Two code-reading cameras of 90 g each stand back to back on a vehicle's vertical axis, one facing up and one facing down through a window in the floor. Design their support, 800 a year. The lower camera hangs from a plane 98 mm above the floor pads. Each camera is 66 × 42 mm with two M4 holes 54 mm apart, and both share the same screws. The pads have four M4 threads, 128 mm apart in the direction of the cameras' length and 28 mm across. The window is a disc of 94 mm on the axis at pad height, which must stay free. A rocking shaft passes 40 mm to one side of the axis. The cameras must not shake as the vehicle rolls.

The lower camera needs a free view straight down, so the support has to straddle the window. I fold a strip of 2 mm galvanised steel into a hat. Its legs are 100 mm apart inside, which leaves 3 mm on each side of the 94 mm window, and the roof's underside is 98 mm above the pads. With a leg on both sides the cameras sit on a closed frame, which sways less than a single post.

The strip is 50 mm wide: more than the 42 mm cameras, and still 15 mm from the shaft. The feet reach 148 mm overall and have four 4.5 mm holes. Two more in the roof, 54 mm apart, let one pair of screws clamp both cameras. Each leg has a 26 × 60 mm opening. All holes are lasered in the flat, and four bends finish the part.

The model, in OpenSCAD:

```openscad
// Camera bridge.

$fn = 96;

PAD_Z = 40;
SHEET = 2;
CAMERA_SPAN = 50;
CAMERA_FOOT = 74;
CAMERA_WIDE = 50;
CAMERA_Z = 138;
CAMERA_FEET = [128, 28];
CAMERA_EARS = 54;
FREE_4 = 4.5;  // free hole for M4
eps = 0.01;

function arc(centre, radius, from, to) =
    let (steps = $fn / 4)
    [for (k = [0:steps])
        let (a = from + (to - from) * k / steps)
        centre + radius * [cos(a), sin(a)]];

// One face of the right half of a hat section, from the top to the foot,
// at a distance off outside the middle line.
function hat_side(span, high, foot, thick, off) =
    let (bend = thick + thick / 2)
    concat(
        arc([span + thick / 2 - bend, high + thick / 2 - bend], bend + off, 90, 0),
        arc([span + thick / 2 + bend, thick / 2 + bend], bend - off, 180, 270),
        [[foot, thick / 2 + off]]
    );

function reversed(points) = [for (i = [len(points) - 1:-1:0]) points[i]];

// A hat section: half its clear span, its clear height, half its length over the feet.
module hat(span, high, foot, thick) {
    half = concat(
        hat_side(span, high, foot, thick, thick / 2),
        reversed(hat_side(span, high, foot, thick, -thick / 2))
    );
    polygon(concat(half, [for (p = reversed(half)) [-p[0], p[1]]]));
}

module bore(d, deep) {
    translate([0, 0, -deep - eps])
        cylinder(d = d, h = deep + 2 * eps);
}

module oblong(wide, high, radius) {
    offset(r = radius)
        square([wide - 2 * radius, high - 2 * radius], center = true);
}

difference() {
    rotate([90, 0, 0])
        linear_extrude(CAMERA_WIDE, center = true)
            hat(CAMERA_SPAN, CAMERA_Z - PAD_Z, CAMERA_FOOT, SHEET);

    for (i = [-1, 1], j = [-1, 1])
        translate([i * CAMERA_FEET[0] / 2, j * CAMERA_FEET[1] / 2, SHEET])
            bore(FREE_4, SHEET);

    for (i = [-1, 1])
        translate([i * CAMERA_EARS / 2, 0, CAMERA_Z - PAD_Z + SHEET])
            bore(FREE_4, SHEET);

    // window through both legs
    rotate([90, 0, 90])
        linear_extrude(2 * CAMERA_FOOT, center = true)
            translate([0, 50])
                oblong(26, 60, 6);
}
```
